- Standing axle on which a crawler's front track sprocket turns; two eye bolts hold it and set the chain's tension.
- Datum: middle of the sprocket.
- Two bearings, 20 bore and 12 wide, begin 1.5 either side of the middle. Their inner rings stand still and must slide on by hand.
- Lip seals for a 20 mm shaft sit 16 to 23 out.
- Eye bolts: eyes 12 bore and 14 wide, centred 41 out on each side.
- Worst load is a track stalled in reverse: 4.9 kN across the axle, half to each eye.
- Works under water and oily grit.
- 80 a year.

Each eye carries 2.46 kN. Over the 33.5 mm from eye to bearing that bends the middle with 82 N m, and a 20 mm section sees 105 MPa. The thinner ends that enter the eyes are weaker: 2.46 kN on 7 mm, with an M8 thread inside an 11.9 mm pin, gives about 130 MPa. Hardened 420 carries both easily, resists rust, and gives the seals a hard surface.

I turn it and grind the 19.98 mm land, so the bearings slide on. Two circlip grooves, 13.6 from the middle, keep the bearings in place; they are 19 at the root.

Shoulders 34 out meet the eyes' inner faces. The pins are 13.7 long in 14 mm eyes, so a washer and screw in each end clamp the eye and not the axle's end. A 1 mm chamfer on each shoulder leads the seal lips on.

The part in CadQuery (millimetres):

```python
"""Idler axle."""

import cadquery as cq

LEAD_IN = 0.5
SLIDE_FIT = 0.02
PITCH = {3: 0.5, 4: 0.7, 5: 0.8, 6: 1, 8: 1.25, 10: 1.5, 12: 1.75}
CORE = {3: 2.5, 4: 3.3, 5: 4.2, 6: 5, 8: 6.8}
IDLER_BEARING = (20, 42, 12)  # 6004
SHAFT_CLIP = (19, 1.3, 1.2)
INNER_Y = 100
OUTER_Y = 154
OUTER_T = 6
EYE_W = 14
EYE_OFF = 11
EYE_Y = (OUTER_Y + OUTER_T + EYE_OFF, INNER_Y - EYE_OFF)
IDLER_AXLE_L = EYE_Y[0] - EYE_Y[1] - EYE_W
IDLER_WEB = 3
IDLER_CLIP_Y = IDLER_WEB / 2 + IDLER_BEARING[2] + 0.1
AXLE_THREAD = 17


def tapped(body, face, d, depth):
    """A blind metric thread in the middle of a face, with its drilled run-out."""
    return body.faces(face).workplane().cboreHole(CORE[d], d, depth, depth + 2.5 * PITCH[d])


def clip_groove(r, z):
    """The corners of a shaft circlip's groove that begins at z, in the order of rising z."""
    root, wide, _ = SHAFT_CLIP
    return [(r, z), (root / 2, z), (root / 2, z + wide), (r, z + wide)]


def idler_axle_section():
    """The inner rings stand still, and slide on."""
    half, r, pin = IDLER_AXLE_L / 2, (IDLER_BEARING[0] - SLIDE_FIT) / 2, 5.95
    end = half + EYE_W - 0.3
    upper = [
        *clip_groove(r, IDLER_CLIP_Y),
        (r, half - 1),
        (r - 1, half),
        (pin, half),
        (pin, end - LEAD_IN),
        (pin - LEAD_IN, end),
        (0, end),
    ]
    lower = [(x, -z) for x, z in reversed(upper)]
    return cq.Workplane("XZ").polyline(upper + lower).close()


def make_idler_axle():
    axle = idler_axle_section().revolve(360, (0, 0), (0, 1))
    for face in ("<Z", ">Z"):
        axle = tapped(axle, face, 8, AXLE_THREAD)
    return axle


result = make_idler_axle()
```
